- Job: give a console bolt its thread inside a hollow steel post.
- The post is a box tube, 25 mm deep from front to rear and 50 mm wide, with 2 mm walls. The console's mounting plate lies flat on its front face.
- An M8 bolt enters from the front, square to the face and on the post's centre line, and reaches 20 mm into the post. Each post has two such bolts, 62 mm apart.
- At the lower bolt, a motor case passes 3 mm behind the post's rear face, so nothing may stand out there. Both bolts take the same part.
- Load: a user leaning on the console's handle with 400 N, 185 mm in front of the post, pulls the upper bolt with about 1.2 kN. Tightening the bolt must not crush the tube.
- Four per machine, 800 a year.

With 3 mm behind the post at the lower bolt there is no room for a nut, and a thread cut in a 2 mm wall would have under two turns of M8. So the thread goes into a solid bush that crosses the whole tube.

It is turned from 16 mm mild steel bar, which welds readily to the post, and is 25 mm long. Its ends lie flush with both walls, and the weld round each end is ground flush too: the console's plate sits flat in front, and nothing stands out behind. The plate then bears on solid steel, and the bolt's clamping force doesn't squeeze the walls together.

The M8 thread runs right through, which is simpler to tap and clean than a blind hole. The bolt engages 20 mm, or 2.5 diameters, ample for 1.2 kN. About 4 mm of steel is left round the thread. Both ends have a 0.5 mm lead-in. The thread is masked when the post is coated.

The model, in CadQuery:

```python
"""Post insert."""

import cadquery as cq

POST_H = 25  # the post's depth from front to rear, and so the insert's length
EDGE = 0.5  # lead-in on turned ends
INSERT_D = 16  # tapped inserts take the console's bolts, since the hip motor leaves no room for nuts


def turned(*profile):
    """A turned piece, from its half section through (radius, z)."""
    return cq.Workplane("XZ").polyline(profile).close().revolve(360, (0, 0), (0, 1))


def ring_profile(d, bore, length, edge=EDGE):
    a, b = bore / 2, d / 2
    return [(a + edge, 0), (b - edge, 0), (b, edge), (b, length - edge), (b - edge, length), (a + edge, length), (a, length - edge), (a, edge)]


result = turned(*ring_profile(INSERT_D, 8, POST_H))
```
